This gear sits on the motor that bends a robot's elbow. Measure everything from the motor's mounting face. The shaft is 22 mm with a 6 mm key; it has a shoulder at 7 mm and ends at 36 mm. The mating gear has 80 straight teeth of module 2, 20° pressure angle, thinned by 0.11 mm for backlash, between 24 and 38 mm, and its axis is 102 mm away. A fixed housing face lies at 50 mm, and the retaining screw and its cap need 10 mm in front of it. The motor gives 13 N m for long and 32 N m at peak, in both directions, up to 4,000 rpm, in grease. The bores that set the centres may be off by 0.07 mm, and with the play of motor, reducer and mating gear on their seats the centres may be off by 0.22 mm; the pair must never bind. Quantity: 1,000 a year.

The centre distance leaves 22 teeth. At peak the teeth carry 32 / 0.022 = 1,455 N. Contact stress is about 475 × √(1,455 / (14 × 44) × 1.275) = 820 MPa, too much for soft steel, so I use 16MnCr5, hobbed and case-hardened. Bending at the root is a modest 1,455 / (14 × 2 × 0.33) = 157 MPa.

The teeth are 16 mm wide and pass the mating gear by 1 mm at each end, so small errors along the shaft cost no contact. A 35 mm collar, 16 mm long, carries them out from the shaft's shoulder. It is thinner than the 39 mm root circle, so the hob runs out freely.

The bore is ground to 22 mm after hardening, with a broached keyway. 5.4 mm of steel remain between the keyway's corners and the tooth root, and 3.4 mm, the least, in the collar. The teeth aren't ground; 0.22 mm backlash, half of it cut from these teeth and half from the mating gear's, takes up their distortion, about 0.04 mm, and the error in the centres, 2 × tan 20° × 0.22 = 0.16 mm. The gear ends at 39 mm, 3 mm past the shaft, so an end cap can pull it home.

CAD program (build123d, mm):

```python
"""Pinion of the elbow motor (J3). Z runs outward along the shaft from its shoulder, which lies 7 mm in front of the motor's mounting face."""

import math
from typing import NamedTuple
from build123d import *

class Sizes:
    """The named sizes of one piece."""

    def __init__(self, **sizes):
        vars(self).update(sizes)


class Round(NamedTuple):
    """A turned shape about Z from `start`: steps of (diameter, up to z), outside and inside, the chamfer on their edges, and the ramps (z, depth) that lead a seal's lip on."""
    start: float
    outside: tuple
    inside: tuple = ()
    lead: float = 0.5
    ramps: tuple = ()


class Gear(NamedTuple):
    """A spur gear: module, teeth, where they lie along Z, its turned blank, and the backlash of its pair."""
    module: float
    teeth: int
    z0: float
    z1: float
    blank: Round
    backlash: float


BACKLASH = 0.22
RAMP = 20
KEYWAY = {4: (2.5, 1.8), 5: (3, 2.3), 6: (3.5, 2.8), 8: (4, 3.3)}  # DIN 6885: depth in the shaft and in the hub
ELBOW_MOTOR = Sizes(name="AC servo motor 2.5 kW, 13 N m, 4000 rpm, 200 V, with 16 N m brake, absolute encoder and thermal protector", flange=130, corners=164, thick=12, body=128, tail=120, length=140,
                    pilot=110, pcd=145, screw=8, shaft=22, shoulder=7, reach=36, key=(6, 6), end_screw=8, rotor=80, brake=30, encoder=(62, 28), cord=2, plug_way=(1, 0, 0), plug=(28, 15), grams=11700)
J3_PINION = Gear(2, 22, 16, 32, Round(0, ((35, 16), (48, 32)), ((22, 32),)), BACKLASH)


def polar(radius, angle):
    return radius * math.cos(math.radians(angle)), radius * math.sin(math.radians(angle))


def core_drill(cut):
    """Diameter and depth of the drill that goes ahead of a tap or reamer."""
    if cut.kind == "tap":
        return round((cut.d - cut.pitch) * 20) / 20, cut.depth + 2 * cut.pitch
    return (cut.d - 0.2, cut.depth + cut.past) if cut.kind == "ream" else (cut.d, cut.depth)


def drill_point(d, angle=140):
    return d / 2 / math.tan(math.radians(angle / 2))


def cutter(cut):
    r, top = cut.d / 2, cut.above
    side = [(r + cut.lead, top), (r + cut.lead, 0), (r, -cut.lead)] if cut.lead else [(r, top)]
    side.append((r, -cut.depth))
    floor = -cut.depth
    if cut.kind in ("drill", "tap", "ream"):
        d, deep = core_drill(cut)
        side += [(d / 2, -cut.depth), (d / 2, -deep)]
        floor = -deep - drill_point(d, cut.point)
    return cut.place * revolved([(0, top), *side, (0, floor)])


def machine(cuts):
    """Takes the features out of the piece that is being built: faces and bores first, then holes."""
    for kinds in (("flat", "face"), ("bore", "spot"), ("drill", "tap", "ream")):
        if tools := [cutter(cut) for cut in cuts if cut.kind in kinds]:
            add(tools, mode=Mode.SUBTRACT)


def revolved(profile):
    """The solid that a closed outline of (radius, z) sweeps about Z."""
    points = [(r, 0, z) for k, (r, z) in enumerate(profile) if (r, z) != profile[k - 1]]
    return Solid.revolve(Face(Wire.make_polygon(points)), 360, Axis.Z)


def block(x0, x1, y0, y1, z0, z1):
    return Solid.make_box(x1 - x0, y1 - y0, z1 - z0, Plane((x0, y0, z0)))


def stepped(shape, inside=False):
    """The outside or the inside of a turned shape as (radius, z), with its chamfers."""
    steps, points, z0 = shape.inside if inside else shape.outside, [], shape.start
    out = -1 if inside else 1
    for k, (d, z1) in enumerate(steps):
        before = steps[k - 1][0] if k else None
        after = steps[k + 1][0] if k + 1 < len(steps) else None if z1 == shape.outside[-1][1] else 0
        for z, other, inward in ((z0, before, 1), (z1, after, -1)):
            drop = shape.lead if other is None else min(shape.lead, out * (d - other) / 2, (z1 - z0) / 2)
            run = drop
            if drop > 0 and not inside and (ramp := dict(shape.ramps).get(z)):
                drop, run = ramp, ramp / math.tan(math.radians(RAMP))
            edge = [(d / 2 - out * drop, z), (d / 2, z + inward * run)] if drop > 0 else [(d / 2, z)]
            points += edge[::inward]
        z0 = z1
    return [p for k, p in enumerate(points) if k == 0 or p != points[k - 1]]


def turned(shape):
    """The half section of a turned shape, to be revolved about Z."""
    end, inside = shape.outside[-1][1], stepped(shape, True)
    if not inside:
        inside = [(0, shape.start), (0, end)]
    elif inside[-1][1] < end:
        inside += [(0, inside[-1][1]), (0, end)]
    return Face(Wire.make_polygon([(r, 0, z) for r, z in stepped(shape) + inside[::-1]]))


def involute_half(module, teeth, radius, backlash):
    """Half a tooth's angle at that radius, in radians."""
    pressure, pitch = math.radians(20), module * teeth / 2
    here = math.acos(min(pitch * math.cos(pressure) / radius, 1))
    return (math.pi * module / 2 - backlash / 2) / (2 * pitch) + math.tan(pressure) - pressure - math.tan(here) + here


def tooth_outline(gear):
    """A tooth stands on +X."""
    m, pitch = gear.module, gear.module * gear.teeth / 2
    root, tip = pitch - 1.25 * m, pitch + m
    foot = max(root, pitch * math.cos(math.radians(20)))
    edges = []
    for k in range(gear.teeth):
        def flank(r, side, tooth=k):
            return Vector(*polar(r, 360 * tooth / gear.teeth + side * math.degrees(involute_half(m, gear.teeth, r, gear.backlash))), gear.z0)
        edges += [Edge.make_three_point_arc(*(flank(r, side) for r in (foot, (foot + tip) / 2, tip))) for side in (-1, 1)]
        edges += [Edge.make_line(flank(root, side), flank(foot, side)) for side in (-1, 1) if foot > root]
        edges.append(Edge.make_line(flank(tip, -1), flank(tip, 1)))
        edges.append(Edge.make_line(flank(root, 1), flank(root, -1, k + 1)))
    return Face(Wire(edges))


def keyway(width, bore, z0, z1):
    return block(0, round(bore) / 2 + KEYWAY[width][1], -width / 2, width / 2, z0, z1)


gear = J3_PINION
key = ELBOW_MOTOR.key[0]
cuts = ()

tip = gear.module * (gear.teeth + 2)
with BuildPart() as piece:
    revolve(turned(gear.blank), Axis.Z)
    machine(cuts)
    if key:
        add(keyway(key, gear.blank.inside[0][0], gear.blank.start, gear.blank.outside[-1][1]), mode=Mode.SUBTRACT)
    extrude(Face(Wire.make_circle(tip / 2 + 1, Plane((0, 0, gear.z0))), [tooth_outline(gear).outer_wire()]), gear.z1 - gear.z0, dir=(0, 0, 1), clean=False, mode=Mode.SUBTRACT)

result = piece.part
```
